Two of these bearings let the foot cradle of an ankle trainer turn on its calf shell, 55° back and forth at up to 4° a second, so 6,000 are needed a year. Each sits in a reamed 15 mm hole in the cradle's 3.04 mm steel cheek and runs on a 12 mm steel pin. The calf arm lies 2.9 mm outside the cheek, and the pin's 18 mm head stands 6.6 mm inward of the arm; neither may rub on the painted cheek. Radial load reaches about 600 N, with grease as the only lubricant and no seal. A dial leaves a 21 mm circle free round the hole.

The sheet is only 3 mm thick, too short a bearing by itself, so I use the gap to the calf arm as well. A 20 mm flange, 2.6 mm thick, fills it but for 0.3 mm of play and lengthens the bore. The seat is 3.4 mm long and stands 0.36 mm through the cheek, so the pin's head runs on bronze and not on paint. The bush's two ends are thus the thrust faces.

Without its chamfers the bore is 5.4 mm long: 600 / (12 x 5.4) = 9 MPa, easy for greased phosphor bronze at this speed. The seat is 0.04 mm oversize for pressing in. The bore starts at 12.08 mm, since pressing takes about half the play. It is turned from bar, with chamfers to lead in the seat and the pin.

The model, in build123d:

```python
"""Pivot bush."""

from build123d import *

LEAD_IN = 0.3  # chamfer at both ends of the bore
PIVOT_D, PIVOT_SEAT_D, PIVOT_BUSH_L, PIVOT_FLANGE_D, PIVOT_FLANGE_T = 12, 15, 3.4, 20, 2.6  # the bush's two ends are the thrust faces
BUSH_PRESS = 0.04
BUSH_PLAY = 0.08


def turned(profile):
    """A solid of revolution about z from points (diameter, z)."""
    with BuildPart() as part:
        with BuildSketch(Plane.XZ):
            Polygon(*[(d / 2, z) for d, z in profile], align=None)
        revolve(axis=Axis.Z)
    return part.part


def bush_side(seat_d, length, flange_d):
    d = seat_d + BUSH_PRESS
    return [(flange_d, 0), (d, 0), (d, length - 0.4), (d - 0.4, length)]


def flanged_bush(journal_d, seat_d, length, flange_d, flange_t):
    bore, mouth = journal_d + BUSH_PLAY, journal_d + BUSH_PLAY + 2 * LEAD_IN
    return turned([(mouth, -flange_t), (flange_d, -flange_t), *bush_side(seat_d, length, flange_d), (mouth, length), (bore, length - LEAD_IN), (bore, LEAD_IN - flange_t)])


PIVOT_BUSH = (PIVOT_D, PIVOT_SEAT_D, PIVOT_BUSH_L, PIVOT_FLANGE_D, PIVOT_FLANGE_T)

result = flanged_bush(*PIVOT_BUSH)
```
